A motor's encoder cable plugs into a small moulded socket. This is the contact in that socket, seven to a motor, 140,000 a year.

- The plastic is moulded round it. Heights are from the socket's seat: underside −2 mm, floor of the mouth +2 mm, rim +8 mm.
- The plug has spring contacts for a round 0.8 mm pin and needs at least 4.5 mm of it. The pin must end at least 0.5 mm below the rim.
- Underneath, a thin wire is soldered on, along at least 1.5 mm.
- The nearest neighbours are 1.6 mm apart, centre to centre.
- Plugging pushes and pulls with up to 10 N, and the pin must not shift in the plastic.
- It carries 5 V data and supply, up to 0.1 A, so the contact must stay low in resistance for years.

At 0.1 A heat is no issue; a clean contact and a firm hold decide the pin. It is brass C260 with 2 µm of nickel and 0.4 µm of gold over it. The gold keeps low-voltage contacts from tarnishing; the nickel stops the brass's zinc and copper, which would otherwise creep through so thin a layer and tarnish on top.

The pin is 0.8 mm in diameter and 11.2 mm long. Above the seat it rises 7.2 mm, which gives the plug 5.2 mm and ends 0.8 mm under the rim. Below, it reaches 4 mm, so 2 mm stands free for solder. The tip narrows by 0.15 mm all round over its last 0.4 mm, to lead into the contact.

A collar 1.2 mm across and 0.5 mm thick lies in the plastic. Its shoulder has 0.63 mm², so 10 N presses with 16 MPa, which glass-filled plastic bears. A larger collar would eat into the 0.4 mm of plastic left between neighbours.

Collar and tip are formed from wire by cold heading, with no chips and hardly any waste.

The part in CadQuery (millimetres):

```python
"""Signal pin."""

import cadquery as cq

SIGNAL_PIN, PIN_COLLAR = (0.8, 4, 7.2), (0.2, 0.5)


def pin_outline(d, tail, nose):
    """A contact pin; its collar, from z = 0, anchors it in the moulding."""
    r, collar = d / 2, d / 2 + PIN_COLLAR[0]
    return [(0, -tail), (r, -tail), (r, 0), (collar, 0), (collar, PIN_COLLAR[1]), (r, PIN_COLLAR[1]), (r, nose - 0.4), (r - 0.15, nose), (0, nose)]


result = (
    cq.Workplane("XZ")
    .polyline(pin_outline(*SIGNAL_PIN))
    .close()
    .revolve(360, (0, 0, 0), (0, 1, 0))
)
```
